A folding drone arm is held open and shut by a spring detent round its hinge pin. This is the moving half of the detent: it turns with the arm and slides along the pin.

Datum: pin axis; z = 0 is the top face of the fixed half.
- Pin: 3 mm diameter.
- Fixed half: three notches 120° apart, radii 3.2 to 5.8 mm, 1.5 mm deep, 10° wide at the floor and 44° at the mouth.
- Surrounding sleeve: bore 11.55 mm, with one channel 3 mm wide out to radius 7.3 mm that turns this part.
- Spring above: 11 mm outside, 8.4 mm inside. It pushes with 59 N at rest and 75 N when lifted.
- At each end of the fold the middle of the channel, and so the part, rests 5.65° short of a notch centre.
- Hold 0.2 N m without relying on friction.
- Greased, opened by hand daily.
- 60,000 a year.

Small teeth slide under load at every fold, so the part needs hard steel. At 60,000 a year, metal injection moulding forms the teeth and the drive ear in one piece. I use 420 stainless, hardened.

Three teeth match the notches. They rise 1.5 mm over 17°, which is 48° at the mean radius of 4.55 mm. At 59 N they hold 59 × 1.11 × 4.55 = 0.30 N m before friction. Because they rest 5.65° short of centre, the ramps keep pressing the arm on its stop.

The disc is 11.4 mm across and 1.4 mm thick, and clears the sleeve. One ear, 2.8 mm wide, reaches radius 7.2 mm in the channel. It is 3.6 mm tall, so the 75 N peak loads its side with about 11 MPa before friction. Above the disc it stays outside the spring.

A collar inside the spring lengthens the 3.1 mm bore to 4 mm behind the teeth, which helps the cam slide without tilting.

CAD program (build123d, mm):

```python
"""Sliding cam. z = 0 is the underside of the disc; at rest it lies 0.5 mm above the top face of the fixed half."""

import math
from build123d import *

PIN_D = 3
CAM_D = 11.5
CAM_RING = 3.4
CAM_LIFT = 1.5
CAM_BACK = 1.4
CAM_TIP, CAM_RAMP, CAM_PITCH = 10, 17, 120
EAR_R = 7.2
EAR_WIDTH = 2.8
EAR_HEIGHT = 3.6


def point(u, v, level, axis):
    return Vector(*{"x": (level, u, v), "y": (u, level, v), "z": (u, v, level)}[axis])


def outline(corners, level, axis="z", inset=0.0):
    """A closed wire across an axis through corners (u, v) or (u, v, radius), moved inward by inset."""
    flat = [Vector(c[0], c[1]) for c in corners]
    hand = math.copysign(1, sum(a.cross(b).Z for a, b in zip(flat, flat[1:] + flat[:1])))
    runs = []
    for k, here in enumerate(flat):
        come, go = (here - flat[k - 1]).normalized(), (flat[(k + 1) % len(flat)] - here).normalized()
        here += Vector(-come.Y - go.Y, come.X + go.X) * (hand * inset / (1 + come.dot(go)))
        run = [here]
        if len(corners[k]) > 2 and corners[k][2]:
            radius = max(corners[k][2] - inset * math.copysign(1, hand * come.cross(go).Z), 0.1)
            half = math.acos(come.dot(go)) / 2
            reach = radius * math.tan(half)
            run = [here - come * reach, here + (go - come).normalized() * radius * (1 / math.cos(half) - 1), here + go * reach]
        runs.append([point(p.X, p.Y, level, axis) for p in run])
    edges = []
    for run, following in zip(runs, runs[1:] + runs[:1]):
        if len(run) > 1:
            edges.append(Edge.make_three_point_arc(*run))
        edges.append(Edge.make_line(run[-1], following[0]))
    return Wire(edges)


def drawn(corners, start, end, axis="z", draft=0.0, inset=0.0):
    """The outline extruded from start to end, narrowing by the draft angle."""
    first = outline(corners, start, axis, inset)
    if not draft:
        return Solid.extrude(Face(first), point(0, 0, end - start, axis))
    return Solid.make_loft([first, outline(corners, end, axis, inset + abs(end - start) * math.tan(math.radians(draft)))], ruled=True)


def oblong(u0, u1, v0, v1, radius=0.0):
    return [(u0, v0, radius), (u1, v0, radius), (u1, v1, radius), (u0, v1, radius)]


def peg(at, d, start, end, axis="z", draft=0.0):
    """A round of diameter d at start that narrows toward end by the draft angle."""
    base = Plane(point(*at, start, axis), z_dir=point(0, 0, end - start, axis))
    length = abs(end - start)
    return Solid.make_cone(d / 2, d / 2 - length * math.tan(math.radians(draft)), length, base) if draft else Solid.make_cylinder(d / 2, length, base)


def polar(radius, angle):
    return radius * math.cos(math.radians(angle)), radius * math.sin(math.radians(angle))


def sector(inner, outer, start, end, z):
    """A closed wire: the part of a ring between two angles."""
    spots = [[Vector(*polar(r, a), z) for a in (start, (start + end) / 2, end)] for r in (inner, outer)]
    return Wire([Edge.make_three_point_arc(*spots[0]), Edge.make_line(spots[0][2], spots[1][2]), Edge.make_three_point_arc(*spots[1][::-1]), Edge.make_line(spots[1][0], spots[0][0])])


def cam_teeth(inner, outer, heading, tip, root):
    spreads = [(tip + (root - tip) * k / 4, CAM_TIP / 2 + CAM_RAMP * k / 4) for k in range(5)]
    return [Solid.make_loft([sector(inner, outer, heading + turn - half, heading + turn + half, z) for z, half in spreads]) for turn in range(0, 360, CAM_PITCH)]


with BuildPart() as cam:
    with BuildSketch():
        Circle(CAM_D / 2 - 0.05)
        Rectangle(EAR_R, EAR_WIDTH, align=(Align.MIN, Align.CENTER))
    extrude(amount=CAM_BACK)
    add(cam_teeth(CAM_RING + 0.1, CAM_D / 2 - 0.15, 0, -CAM_LIFT, 0))
    add(drawn(oblong(CAM_D / 2, EAR_R, -EAR_WIDTH / 2, EAR_WIDTH / 2), CAM_BACK, EAR_HEIGHT))
    add(peg((0, 0), 5.6, CAM_BACK, CAM_BACK + 2.6, draft=2))
    Hole((PIN_D + 0.1) / 2)

result = cam.part
```
